Four of these stand in the body of a small robot and hold its equipment deck, 105.5 mm above the body's floor; that makes 200 a year. An M4 screw comes up through the 2.5 mm floor with 9.5 mm of thread to spare, and another comes down through the deck with 10 mm, while a side wall 7.5 mm from the post's axis carries a sliding strip 2.5 mm thick. The deck with its payload weighs about 2 kg, and the robot may stop hard, which I take as 1 g, or 5 N sideways on each post.

The strip leaves 5 mm from the axis, so the post can be at most 10 mm thick. An 8 mm hexagon bar measures 4.6 mm to its corners and clears the strip whichever way it ends up turned. A spanner holds it while the screws are tightened.

It is 6061 bar, faced to 105.5 mm and tapped M4 at both ends. The threads are 13 mm deep in 16 mm holes, so neither screw can reach the bottom before it clamps.

In a hard stop, 5 N over the post's length with both ends held gives 5 x 105.5 / 2 = 264 N mm. The drilled hexagon has a section modulus of about 50 mm³, so the stress is some 5 MPa. Strength is no issue; spanner flats and thread walls of 2 mm set the size.

The model, in OpenSCAD:

```openscad
// Deck post.

$fn = 96;

TAP_DRILL = [[3, 2.5], [4, 3.3]];
DRILL_ANGLE = 118;
TUB_T = 2.5;
TUB_Z = 26;
FLOOR_Z = TUB_Z + TUB_T;
DECK_T = 6;
DECK_TOP = 140;
DECK_Z = DECK_TOP - DECK_T;
POST_AF = 8;
POST_L = DECK_Z - FLOOR_Z;
POST_TAP_L = 13;
POST_DRILL_L = 16;
eps = 0.01;

module hexagon(across_flats) {
    circle(r = across_flats / 2 / cos(30), $fn = 6);
}

// A blind tapped hole, from its mouth at z = 0 up to the drill's point.
module tapped_bore(d, tap_depth, drill_depth) {
    core = lookup(d, TAP_DRILL) / 2;
    rotate_extrude()
        polygon([
            [0, -eps],
            [d / 2, -eps],
            [d / 2, tap_depth],
            [core, tap_depth],
            [core, drill_depth],
            [0, drill_depth + core / tan(DRILL_ANGLE / 2)]
        ]);
}

module post() {
    difference() {
        linear_extrude(POST_L) hexagon(POST_AF);
        tapped_bore(4, POST_TAP_L, POST_DRILL_L);
        translate([0, 0, POST_L])
            mirror([0, 0, 1])
                tapped_bore(4, POST_TAP_L, POST_DRILL_L);
    }
}

post();
```
